This is the hot wall of the fixed half of a split tube furnace rated for 1100 °C, one to each furnace and 300 a year, made without a mould. From the middle of the hot zone (y back from the parting plane), it surrounds half of a 50 mm tube over 200 mm, fits a steel shell 160 across flats, and clears cover strips whose lips slope from y 1.5 at x ±72 to y 3 at x ±79. It carries six upright heater coils, 7.8 mm across and joined into one wire, which must be free to grow and are propped by 2 × 20 mm ceramic pegs every 50 mm; the wire's 2 mm tails leave sideways at the top at y 24, end blocks close both ends, and two 5 mm thermocouples come in from behind at x 0, z 0 and 40, to end at y 30.

With no mould, the coils can't be cast in. I mill the core from fibre board and drill a channel for each coil, so the joined coils slide in from one end.

The chamber bore is 75, which leaves 12.5 mm round the tube. Six channels of 8.5 stand 30 degrees apart on a 45 mm radius. That gives each coil 0.7 mm of play and leaves at least 30 mm of fibre behind it. The outer channels keep 7.4 mm of fibre to the parting face.

Each channel opens to the chamber by a 4 mm slit. The coil radiates through it, and the lips overlap the coil by 1.9 mm a side. Three peg holes cross each channel and run 12 mm into the fibre behind.

A pocket 2 mm deep in the top takes the upper links, and a 4 mm slot leads the tails out. The thermocouple holes are 7 mm and pass midway between two channels. The front edges are bevelled to lie under the strips.

The model, in build123d:

```python
"""Rear core."""

import math
from build123d import *

WASHER = {4: (4.3, 9, 0.8), 5: (5.3, 10, 1)}  # ISO 7089: bore, outside, thickness
NUT_M4 = (4, 7, 3.2)  # ISO 4032: thread, flats, height
BODY_W = 260
BODY_D = 230
BACK = BODY_D / 2
FIBRE_R = 80
ZONE_D = 75
ZONE_H = 200
COIL_WIRE = 1
COIL_R = 45
COILS = 6
COIL_ANGLES = [(k + 0.5) * 180 / COILS for k in range(COILS)]
SLIT_W = 4  # each coil shines through a slit, whose lips key it in
CHANNEL_D = 8.5  # the coils slide into drilled channels instead of being moulded in
LINK_R = 36
PEG_D = 2
PEG_L = 20
PEG_Z = (-50, 0, 50)
PEG_R, PEG_DEPTH = COIL_R - CHANNEL_D / 2, PEG_L + 0.5
LEAD_D = 2
LEAD_POCKET, LEAD_SLOT = 108, 4  # in the core's top, for the upper links and the tails
STRIP_IN = 72
STRIP_CREASE = 79
STRIP_LIP = 1.5
STRIP_Y = 3
FIBRE_SLOPE = (STRIP_Y - STRIP_LIP) / (STRIP_CREASE - STRIP_IN)  # bevel under the lips
FIBRE_LAND = STRIP_CREASE - STRIP_Y / FIBRE_SLOPE
POST_Y = 44
BUSH_L = 15
TAIL_Y = POST_Y - BUSH_L - NUT_M4[2] - WASHER[4][2] - LEAD_D / 2
PROBE_HOLE = 7
PROBE_L = 85
PROBE_Z = (0, 40)
PILOT_D, PILOT_DEPTH = 5, 4  # marks the middle of the hot zone, until the thermocouple hole at z 0 swallows it
CUT = Mode.SUBTRACT
X, Y, Z = Vector(1, 0, 0), Vector(0, 1, 0), Vector(0, 0, 1)


def facing(way, *point):
    """A place whose z axis points the given way."""
    return Plane(origin=point, z_dir=way).location


def half_octagon(flat, start):
    """Corners of the heater's outline, from right to left."""
    short = flat * math.tan(math.radians(22.5))
    return [(flat, start), (flat, short), (short, flat), (-short, flat), (-flat, short), (-flat, start)]


PEGS = [Rot(0, 0, angle) * facing(-X, PEG_R, 0, z) for angle in COIL_ANGLES for z in PEG_Z]
PROBES = [Plane((0, BACK, z), x_dir=Z, z_dir=Y).location for z in PROBE_Z]


def fibre_section(bore):
    """Half an octagon, bevelled under the lips of the cover strips."""
    with BuildSketch() as section:
        Polygon((FIBRE_LAND, 0), *half_octagon(FIBRE_R, FIBRE_SLOPE * (FIBRE_R - FIBRE_LAND)), (-FIBRE_LAND, 0), align=None)
        fillet(section.vertices().filter_by_position(Axis.Y, 2 * STRIP_Y, BACK), 2)
        Circle(bore / 2, mode=CUT)
    return section.sketch


def make_door_core():
    """The chamber's wall; the element slides in from above. It is cut from a fibre block instead of vacuum-formed"""
    with BuildPart() as core:
        with BuildSketch():
            add(fibre_section(ZONE_D))
            with PolarLocations(COIL_R, COILS, COIL_ANGLES[0], 180):
                Circle(CHANNEL_D / 2, mode=CUT)
                Rectangle(COIL_R - LINK_R, SLIT_W, align=(Align.MAX, Align.CENTER), mode=CUT)
        extrude(amount=ZONE_H / 2, both=True)
        with BuildSketch(Plane.XY.offset(ZONE_H / 2)):
            Circle(LEAD_POCKET / 2)
            with Locations((0, TAIL_Y - COIL_WIRE / 2)):
                Rectangle(BODY_W, LEAD_SLOT)
        extrude(amount=-LEAD_D, mode=CUT)
        with Locations(*PEGS):
            Hole(PEG_D / 2, PEG_DEPTH)
        with Locations(facing(-Y, 0, 0, 0)):
            Hole(PILOT_D / 2, ZONE_D / 2 + PILOT_DEPTH)
    return core.part


with BuildPart() as core:
    add(make_door_core())
    with Locations(*PROBES):
        Hole(PROBE_HOLE / 2, PROBE_L)

result = core.part
```
